The long sides of a busway's steel shell need a lining that holds off a fire at 950 °C. Each side is a flat steel web with 151 mm clear height, and the end walls stand 350 mm apart. Steel plates inside the shell leave 20 mm in front of the web. The lining must also let heat out in normal service: the busbars give off 48 W per metre, the lining measures 0.56 m round the outside of all four sides, and it may cost at most 30 K. Nothing rests on it. The quantity is 3,000 a year.

Two demands pull against each other here, fire resistance and normal cooling. Ceramic fibre board withstands 950 °C and is light, and at about 0.07 W/mK its thickness can be set by the heat it must pass. At 18 mm the lining's mean perimeter is 0.49 m and the drop is 48 x 0.018 / (0.07 x 0.49) = 25 K, inside the 30 K allowed. That also leaves 2 mm in front of the steel plates, so the board slides in without scraping.

The shape is a plain rectangle, 149 x 348 mm, sawn from sheet. It is 1 mm short at every edge, because fibre board is cut roughly and crumbles if it is forced; the joints are then filled with fibre mastic. It has no holes, so no metal carries fire heat through it.

CAD program (CadQuery, mm):

```python
"""Side board. Its outer face, against the web, is at x = 0; y runs up the web and z along the busway."""

import cadquery as cq

SHEET = 2  # the shell's steel
SHELL_D = 155
ROOM_Y = SHELL_D / 2 - SHEET
CASING_L = 350
BOARD_T = 18  # the lining's boards and end walls
BOARD_PLAY = 1  # at each edge of a board; the joints are pointed with fibre mastic
BOARD_L = CASING_L - 2 * BOARD_PLAY
width = 2 * ROOM_Y

result = (
    cq.Workplane("XY")
    .box(BOARD_T, width - 2 * BOARD_PLAY, BOARD_L)
    .translate((-BOARD_T / 2, 0, 0))
)
```
